- Job: turns inside a lens shutter and swings seven iris leaves together, so that equal turns give equal aperture stops.
- Datum: optical axis; angles anticlockwise from the first leaf's pivot, seen from the front, iris fully open.
- Housing: bore of 25.3 mm radius. The light path is 24 mm across.
- Leaves: pivots at 22.5 mm radius, equally spaced. Each has a 0.95 mm drive pin at 23.3 mm radius, 19° ahead of its pivot.
- Motion: clockwise turns of 8.2, 16.4, 40.2 and 60.7° must swing the leaves 9.0, 15.3, 25.2 and 28.5° anticlockwise.
- Height: 0.98 mm is free between the foil below and the lowest leaf, but only 0.86 mm under the rivet head of that leaf's pivot, at 22.5 mm radius. The seven drive pins end 0.06 to 0.48 mm above the ring's lower face.
- Two driving posts with 2.425 mm tenons: 23.3 mm radius, at 52 and 206.3°.
- Load: drag of the leaves only. Dry, no grease.
- 1,000 a year.

The leaves need large swings at first and small ones near the end, so each drive pin runs in a curved slot. The slot passes through the pin's place at the given stops and falls from 23.3 to 19.6 mm radius over 61°. It is 1.05 mm wide, which leaves the pin 0.1 mm of play.

Neighbouring slots overlap by some 9°, but about 1.3 mm of metal stays between them, enough for laser cutting.

I use 0.8 mm DC01 steel sheet, blackened against stray light. In 0.5 mm sheet the highest pin would enter by only 0.02 mm; here it enters by 0.32 mm. The outside runs 0.03 mm clear of the housing, and the 25 mm bore stays outside the light path. Two 2.4 mm holes take the posts as a press fit. The laser holds only some 0.05 mm, too coarse for these two fits, so the outside is cut 0.2 mm oversize and ground to 50.54 mm diameter, and the post holes are cut small and reamed to 2.4 mm.

CAD program (OpenSCAD, mm):

```openscad
// Iris ring.

$fn = 192;

AXIS = [0, 0];

function at(r, angle, centre = AXIS) = centre + r * [cos(angle), sin(angle)];

function heading(a, b) = atan2(b[1] - a[1], b[0] - a[0]);

function swung(point, angle, pivot = AXIS) =
    at(norm(point - pivot), heading(pivot, point) + angle, pivot);

OPENING = 24;
SHEET = 0.8;
PIN = 1;
POST_HOLE = 2.4;
PLAY = 0.05;
RUN = 0.03;
CHAMBER_R = 25.3;
BORE_R = 12.5;
LEAVES = 7;
LEAF_PIVOT = at(22.5, 0);
LEAF_DRIVE = at(23.3, 19);
MARKED = 7;
STOP_A = 8.2;
BEYOND = 0.4;
STOPS = MARKED + BEYOND;
SET_STOP = 4.5 + BEYOND;
IRIS_POST_R = 23.3;
IRIS_POSTS = [52, 52 + 3 * 360 / LEAVES];
ARC_STEPS = 24;

// The angle of a leaf, so many stops down.
function leaf_swing(stop) =
    2 * asin(OPENING / 2 * (1 - pow(2, -stop / 2)) / (2 * LEAF_PIVOT[0]));

// The arc that leaves a along the angle h and ends at b, as [point, heading] pairs without a.
function tangent_arc(a, h, b) =
    let (d = heading(a, b) - h, turn = d - 360 * round(d / 360))
    [for (i = [1:ARC_STEPS])
        let (t = turn * i / ARC_STEPS)
        [at(norm(b - a) * sin(t) / sin(turn), h + t, a), h + 2 * t]];

// The cam slot that gives equal steps from stop to stop.
module iris_slot() {
    path = [for (stop = [0, 1, 2, SET_STOP, STOPS])
        swung(swung(LEAF_DRIVE, leaf_swing(stop), LEAF_PIVOT), stop * STOP_A)];
    // the first arc passes through the first three points
    start = heading(path[0], path[1]) + heading(path[0], path[2]) - heading(path[1], path[2]);
    first = tangent_arc(path[0], start, path[2]);
    second = tangent_arc(path[2], first[ARC_STEPS - 1][1], path[3]);
    third = tangent_arc(path[3], second[ARC_STEPS - 1][1], path[4]);
    line = concat([[path[0], start]], first, second, third);
    last = line[len(line) - 1];
    r = (PIN + PLAY) / 2;

    polygon(concat(
        [for (p = line) at(r, p[1] + 90, p[0])],
        [for (i = [1:ARC_STEPS - 1]) at(r, last[1] + 90 - 180 * i / ARC_STEPS, last[0])],
        [for (i = [len(line) - 1:-1:0]) at(r, line[i][1] - 90, line[i][0])],
        [for (i = [1:ARC_STEPS - 1]) at(r, start - 90 - 180 * i / ARC_STEPS, path[0])]
    ));
}

module iris_ring() {
    linear_extrude(SHEET)
        difference() {
            circle(CHAMBER_R - RUN);
            circle(BORE_R);
            for (a = IRIS_POSTS)
                translate(at(IRIS_POST_R, a))
                    circle(POST_HOLE / 2);
            for (i = [0:LEAVES - 1])
                rotate(i * 360 / LEAVES)
                    iris_slot();
        }
}

iris_ring();
```
